The right half of a sailplane drone's V tail needs an upper skin ahead of its hinged surface. With x forward from the hinge and y outward from the root, it spans y 2 to 480 and runs from x 0.5 to the leading edge, at x 126 at the root and 88 at the end. Above the tail's middle plane the outside stands 8.0 mm high at the root and 5.6 at the end. It is level from x 36 to x 93 at the root (62 at the end), slopes down 0.09 mm per mm from x 36 to the hinge, and rounds down to the middle plane at the leading edge. It is glued to a spar 5 mm thick just behind the level part's front edge, and to a rear spar at x 2 to 4. A servo hangs from a flush cover, 37.5 × 75.5 mm, at x 55.5, y 105. The half lifts 24 N. Forty a year, used in full sun.

The spars take the bending of 24 N. The skin gives the shape and, closed with its lower partner, the stiffness in twist. The load is light enough for plain plastic sheet without a lining, so I form it from ASA, which stands sun, to a finished 0.9.

A hollow mould gives a true outside at the price of one simple tool. The section suits it: a level band, a flat facet to the hinge and a rounded nose whose wall leans slightly at the parting, so the skin lifts straight out. It parts on the middle plane, where the lower skin meets it.

The servo's opening is routed afterwards, 38 × 76 with corners of radius 3, which leaves 0.25 round the cover. It lies between x 36.5 and 74.5, wholly in the level band, so the cover can be flat, and it stays clear of the spar's glue line.

The part in CadQuery (millimetres):

```python
"""Right tail upper skin. It is the left one mirrored, so outward from the root is -y here."""

import math
import cadquery as cq

SEAM = 0.09  # half the glue line between two trimmed edges
DRAFT = 0.04  # lean of a shell's wall at its rim
FLANGE = 2
HINGE_GAP = 0.5
COVER_R = 3
TAIL_BAY = dict(x=55.5, size=(38, 76))  # in the upper skin
TAIL_HINGE = 2173
TAIL_PLANFORM = [(0, 2047, 2223), (190, 2055.5, 2218.5), (290, 2062, 2216), (390, 2071.5, 2211.5), (480, 2085, 2205), (530, 2097, 2200),
                 (560, 2110, 2195.5), (580, 2124, 2192), (595, 2142, 2189), (603, 2160, 2187)]
TAIL_LENGTH, TAIL_SKIN, TAIL_HALF, TAIL_TAPER, TAIL_KNEE, TAIL_SLOPE, TAIL_FRONT = 480, 0.9, 8, 0.005, 36, 0.09, (93, 62)
TAIL_BAY_Y = 105


def faired(rows, at):
    """A table's values at a place, on fair curves through its rows."""
    def slope(k, i):
        a, b, c = rows[(m := min(max(k, 1), len(rows) - 2)) - 1:m + 2]
        p, q = (b[i] - a[i]) / (b[0] - a[0]), (c[i] - b[i]) / (c[0] - b[0])
        return p + (q - p) * (2 * rows[k][0] - a[0] - b[0]) / (c[0] - a[0])

    k = min(max(sum(r[0] <= at for r in rows) - 1, 0), len(rows) - 2)
    h = rows[k + 1][0] - rows[k][0]
    t = (at - rows[k][0]) / h
    return [(1 - t) ** 2 * ((1 + 2 * t) * rows[k][i] + t * h * slope(k, i)) + t * t * ((3 - 2 * t) * rows[k + 1][i] + (t - 1) * h * slope(k + 1, i))
            for i in range(1, len(rows[0]))]


def steps(a, b, most):
    count = math.ceil(abs(b - a) / most)
    return [a + (b - a) * k / count for k in range(count + 1)]


def quarter(run, inset):
    """The parallel inside a cubic that rises from a rim (u, 0) to a crown (0, v)."""
    p = [cq.Vector(*q) for q in run]
    a, b = p[0] - cq.Vector(inset, 0), p[3] - cq.Vector(0, inset)
    way = p[3] + p[2] - p[1] - p[0]
    inward = cq.Vector(-way.y, way.x).normalized()
    f = 1 + inset * (1 + (inward.x + inward.y) / 2) / (3 / 8 * (p[1] - p[0] + p[2] - p[3]).dot(inward))
    return [(q.x, q.y) for q in (a, a + (p[1] - p[0]) * f, b + (p[2] - p[3]) * f, b)]


def tail_half(x, y):
    """Half the thickness behind the nose: level back to the knee, then a flat facet to the hinge."""
    return TAIL_HALF - TAIL_TAPER * y - TAIL_SLOPE * max(TAIL_KNEE - x, 0)


def tail_front(y):
    return TAIL_FRONT[0] + (TAIL_FRONT[1] - TAIL_FRONT[0]) * y / TAIL_LENGTH


def tail_section(y):
    """The skin's closed section at a distance y outward from the root."""
    front = tail_front(y)
    reach = TAIL_HINGE - faired(TAIL_PLANFORM, y)[0] - front
    level, end = tail_half(TAIL_KNEE, y), tail_half(HINGE_GAP, y)
    high = level - SEAM
    nose = [(reach, 0), (reach - DRAFT * 0.55 * high, 0.55 * high), (0.6 * reach, high), (0, high)]
    outer, inner = [[(front + u, SEAM + v) for u, v in quarter(nose, inset)] for inset in (0, TAIL_SKIN)]
    return (
        cq.Workplane("XZ", origin=(0, -y, 0))
        .moveTo(*outer[0])
        .bezier(outer[1:], includeCurrent=True)
        .lineTo(TAIL_KNEE, level)
        .lineTo(HINGE_GAP, end)
        .lineTo(HINGE_GAP, end - TAIL_SKIN)
        .lineTo(TAIL_KNEE, level - TAIL_SKIN)
        .lineTo(*inner[3])
        .bezier(inner[2::-1], includeCurrent=True)
        .close()
        .val()
    )


TAIL_SPAN = (FLANGE + SEAM, TAIL_LENGTH - SEAM)
TAIL_ROWS = steps(*TAIL_SPAN, 80)

skin = cq.Workplane(obj=cq.Solid.makeLoft([tail_section(y) for y in TAIL_ROWS]))

bay = (
    cq.Workplane("XY", origin=(TAIL_BAY["x"], -TAIL_BAY_Y, 0))
    .box(*TAIL_BAY["size"], 10, centered=(True, True, False))
    .edges("|Z")
    .fillet(COVER_R)
)

result = skin.cut(bay)
```
